Needed: a black grille for the nose of a toy car, through which two infrared sensor pairs look ahead. Sizes in mm from the floor at the car's middle, nose toward −y.

- Body opening: a round-ended slot 37 x 7.6, centred at x 0, z 18.3. The wall is 1.3 thick and its curved surface is supplied. The piece goes in from inside.
- Sensors: 3 mm lenses at x ±8.5 and ±14.6, z 18.3, tips at y −42.1.
- A light barrier stands between the two lenses of each pair, at x ±11.55, and also ends at y −42.1.
- The body, with the piece in it, is lowered onto the chassis, whose front rim then lies under the piece with its top at z 13.7.
- The lenses need a free view forward but must be out of reach of a finger.
- A push from behind must not send the piece out through the nose.
- 200,000 a year, unpainted.

The piece has to be black, opaque and shaped to a curved nose, so it is injection-moulded ABS, drawn forward.

Its front follows the body surface 0.1 mm below it. Its flat back lies at y −42.3, 0.2 mm clear of lenses and barriers. A flange reaches 0.8 mm beyond the slot, but only 0.6 mm along the bottom, behind the body's wall. It takes the glue and is too large to pass out through the opening. Its lower edge lies at z 13.9, 0.2 mm above the chassis rim. With the full 0.8 mm it would lie at z 13.7, level with the top of the rim, and a grille glued slightly low would keep the body off its seat. The slot lets the grille sink by less than 0.1 mm.

Each lens looks through a 3.6 mm hole, 1 mm long, which opens forward into a cone. The narrow hole keeps fingers off the lens while the cone leaves the view wide. A 2.6 mm high slot joins the two cones of a pair into one double-lobed opening. It starts 1 mm in front of the back, so a web remains between the two lenses.

The solid middle is hollowed from behind, 8.6 x 5.2 mm and 2 mm deep, to prevent a sink mark on the face.

CAD program (CadQuery, mm):

```python
"""Grille."""

import math
import cadquery as cq

DRAFT = 0.6
FIT = 0.1  # the back of the insert is this much smaller than the slot, 0.05 a side
WALL, SPINE_Z, SPINE_HALF, BLEND = 1.3, 8, 22, 0.6
FLANK, FLANK_LEAN, VALLEY_HALF = 28.8, 0.02, 24
BONNET_HALF, BONNET_FULLNESS, CABIN_SPAN = 23, 3, (-50, 70)
WINGS = [  # reach from the spine, fullness (2 is an ellipse), depth of the valley between the wings
    (25.5, 5.5, 0), (27, 6, 0), (30.5, 6.5, 0), (34, 7.5, 0), (38, 8, 2.5), (40.5, 8.5, 5), (40, 8.5, 6.5),
    (34, 8, 7), (27.5, 7, 7), (26.5, 6.5, 6.5), (30, 6, 6.5), (35.5, 6, 6.5), (40, 6, 6), (40.5, 6, 4),
    (37.5, 6, 1.5), (32, 5.5, 0), (27.5, 5, 0), (24.5, 4.5, 0), (21.5, 4, 0)]
BONNET = [(r,) for r in (4, 12.5, 24.5, 34, 40, 42, 40.5, 37.5, 34.5, 33, 33.5, 36.5, 40.5, 41.5, 39, 33, 23, 11, 4)]  # reach of bonnet and boot lid
CABIN = [  # half width, reach, fullness
    (24, 20, 3.5), (24, 25.5, 3.5), (24, 31, 3.5), (24, 36.5, 3.5), (24, 42, 3.5), (23.5, 47, 3), (23, 47.5, 3),
    (23, 46, 3.5), (23, 43, 3.5), (22.5, 40, 3.5), (22.5, 36, 3.5), (22.5, 31, 3.5), (22.5, 25, 3.5)]
GRILLE_W = 37
GRILLE_H = 7.6
GRILLE_Z = 18.3
GRILLE_BACK, GRILLE_FLANGE = -42.3, 0.8
NOSE_RIM_Z, RIM_GAP = 13.7, 0.2  # top of the chassis rim, and the flange's gap above it
LOBES_X, LOBE_D, LOBE_NECK = (8.5, 14.6), 5.8, 2.6
RIB = 1.0
BAFFLE_X = sum(LOBES_X) / 2
LENS_D = 3
NOSE_EYES = [(s * x, GRILLE_Z) for s in (-1, 1) for x in LOBES_X]


def faired(rows, span, tilt):
    """The sizes at this tilt, on the smooth curve that the rows steer."""
    u = min(max((tilt - span[0]) / (span[1] - span[0]), 0), 1) * (len(rows) - 1)
    k = min(int(u), len(rows) - 2)
    f = u - k
    rows = [[2 * a - b for a, b in zip(*rows[:2])], *rows, [2 * b - a for a, b in zip(*rows[-2:])]]
    weights = ((1 - f) ** 3, 3 * f ** 3 - 6 * f * f + 4, -3 * f ** 3 + 3 * f * f + 3 * f + 1, f ** 3)
    return [sum(w * v for w, v in zip(weights, column)) / 6 for column in zip(*rows[k:k + 4])]


def skin_point(tilt, angle):
    """A point of the section at this tilt: wings, bonnet or cabin, whichever stands furthest out, blended in the creases."""
    across, out = math.cos(math.radians(angle)), math.sin(math.radians(angle))

    def oval(half, reach, fullness, lean=0):
        return (((abs(across) + lean * out) / half) ** fullness + (out / reach) ** fullness) ** (-1 / fullness)

    reach, fullness, valley = faired(WINGS, (-90, 90), tilt)
    r = oval(FLANK, reach, fullness, FLANK_LEAN)
    r -= valley * (1 - min(abs(r * across) / VALLEY_HALF, 1) ** 2) ** 2
    for other in (oval(BONNET_HALF, *faired(BONNET, (-90, 90), tilt), BONNET_FULLNESS), oval(*faired(CABIN, CABIN_SPAN, tilt))):
        r = (r + other + math.hypot(r - other, BLEND)) / 2
    return cq.Vector(r * across, SPINE_HALF * tilt / 90 + r * out * math.sin(math.radians(tilt)), SPINE_Z + r * out * math.cos(math.radians(tilt)))


HALF_SECTION = [4, 10, 16, 22, 27, 31, *(34 + 1.5 * k for k in range(28)), 76.5, 79, 82, 86]
SECTION = [*HALF_SECTION, 90, *(180 - a for a in reversed(HALF_SECTION))]


def sections():
    """Each section's points with their normals."""
    def normal(t, a):
        return (skin_point(t + 0.6, a) - skin_point(t - 0.6, a)).cross(skin_point(t, a + 0.6) - skin_point(t, a - 0.6)).normalized()
    return [[(skin_point(t, a), normal(t, a)) for a in SECTION] for t in (1.5 * k for k in range(-59, 60))]


def skin(depth):
    """The body as one loft, this deep under the outer surface."""
    rows = [[p - n * depth for p, n in row] for row in sections()]
    for end in (0, -1):
        rows[end] = [cq.Vector(p.x, p.y, SPINE_Z) for p in rows[end]]
    return cq.Solid.makeLoft([
        cq.Wire.assembleEdges([cq.Edge.makeSpline(row, parameters=SECTION), cq.Edge.makeLine(row[-1], row[0])])
        for row in rows])


def grille_core():
    """The hollow behind the grille's middle."""
    return (cq.Workplane("XY")
            .box(8.6, 2, GRILLE_H - 2.4, centered=False)
            .translate((-4.3, GRILLE_BACK - 2, GRILLE_Z - GRILLE_H / 2 + 1.2)))


back = cq.Workplane("XZ", origin=(0, GRILLE_BACK, 0))
ribs = cq.Workplane("XZ", origin=(0, GRILLE_BACK - RIB, 0))

front = (back.center(0, GRILLE_Z)
         .slot2D(GRILLE_W - FIT, GRILLE_H - FIT)
         .extrude(5, taper=DRAFT)
         .intersect(cq.Workplane(obj=skin(0.1))))
flange = (back.center(0, GRILLE_Z)
          .slot2D(GRILLE_W + 2 * GRILLE_FLANGE, GRILLE_H + 2 * GRILLE_FLANGE)
          .extrude(GRILLE_BACK + 70)
          .intersect(cq.Workplane(obj=skin(WALL + 0.03))))
grille = front.union(flange)

# the flange is cut off straight above the chassis rim
grille = grille.cut(
    cq.Workplane("XY")
    .box(GRILLE_W + 4, 10, 2, centered=False)
    .translate((-GRILLE_W / 2 - 2, GRILLE_BACK - 9, NOSE_RIM_Z + RIM_GAP - 2)))

# two double lobes; each lobe narrows to a stop in front of its lens
for x, z in NOSE_EYES:
    lobe = cq.Solid.makeCone(LOBE_D / 2 - 0.5, LOBE_D / 2, 3, cq.Vector(x, GRILLE_BACK - RIB, z), cq.Vector(0, -1, 0))
    grille = grille.cut(cq.Workplane(obj=lobe))
grille = grille.cut(back.pushPoints(NOSE_EYES).circle((LENS_D + 0.6) / 2).extrude(5))
grille = grille.cut(
    ribs.pushPoints([(-BAFFLE_X, GRILLE_Z), (BAFFLE_X, GRILLE_Z)])
    .rect(LOBE_D, LOBE_NECK)
    .extrude(5))
grille = grille.cut(grille_core())

result = grille
```
